On the end of a hollow motor shaft, a hub must be clamped down against a bearing. The same piece has to hold a small ball bearing for a tube that runs through the shaft. Heights are from the joint's end plate.

- Shaft: 25.01 mm journal up to −1.3 mm, then an M24 x 0.75 thread up to 4.2 mm. Two flats, 21.8 mm apart, cut both.
- Hub: clamping floor at −2.7 mm, in a round pocket 27.8 mm across that is open at the top. It is keyed to the shaft.
- Tube bearing: 21 mm outside, 4 mm wide, from 5.5 to 9.5 mm. It must run true to the journal and be free to slide endways.
- An encoder hub turns above, from 10 mm up.
- Tightening torque 20 N m, from above. Speed up to 3,030 rpm, both ways.
- Yearly need: 12,000.

Two jobs meet in one nut: about 4 kN of clamping, from 20 N m on an M24 thread, and a true seat for the tube's bearing. It is all round and small, so it is turned from free-cutting steel.

A fine thread alone has too much play to centre a bearing. Below it the nut therefore has a 25.03 mm pilot, which runs on the shaft's journal with 0.02 mm of clearance. The 21.01 mm bearing seat at the top lets the outer ring slide. The outside is 27.6 mm, 0.1 mm clear of the hub's pocket all round. At the bottom that leaves a clamping face of about 73 mm², loaded to some 57 MPa.

A hexagon has no room in the pocket, so four notches, 3 mm wide and 1.5 mm deep, take a lugged socket from above. Each lug carries about 410 N. The nut turns both ways in service, so it is fitted with threadlocker.

The part in CadQuery (millimetres):

```python
"""Large rotor nut."""

import cadquery as cq

EDGE = 0.3  # broken edge
CLOSE = 0.005  # on the radius of the bearing's seat, H6; three times this on that of the pilot


class ROTOR_NUT:
    z = -2.7
    notch = 3
    notch_depth = 1.5


class GUIDE:
    """The wire tube's ball bearing in the rotor nut."""
    z = 5.5
    width = 4


class LARGE:
    bearing = (25, 37, 7)
    guide_r = 10.5
    nut_r = 13.8
    journal_r = bearing[0] / 2
    tail_r = journal_r - 0.5


def rotor_nut_outline(j):
    """z = 0 is the top of the end plate. Inside: a pilot on the rotor's journal, the thread, and the seat of the wire tube's bearing."""
    pilot_r, top = j.journal_r + 3 * CLOSE, GUIDE.z + GUIDE.width
    return [(pilot_r, ROTOR_NUT.z), (j.nut_r, ROTOR_NUT.z), (j.nut_r, top), (j.guide_r + CLOSE, top), (j.guide_r + CLOSE, GUIDE.z),
            (j.tail_r, GUIDE.z), (j.tail_r, 0), (pilot_r, 0)]


j = LARGE

notches = (
    cq.Workplane("XY", origin=(0, 0, GUIDE.z + GUIDE.width))
    .polarArray(j.nut_r, 0, 360, 4)
    .rect(j.nut_r, ROTOR_NUT.notch)
    .extrude(-ROTOR_NUT.notch_depth)
)

result = (
    cq.Workplane("XZ")
    .polyline(rotor_nut_outline(j))
    .close()
    .revolve(360, (0, 0, 0), (0, 1, 0))
    .faces("<Z").edges().chamfer(0.2)
    .faces(">Z").edges().chamfer(EDGE)
    .cut(notches)
)
```
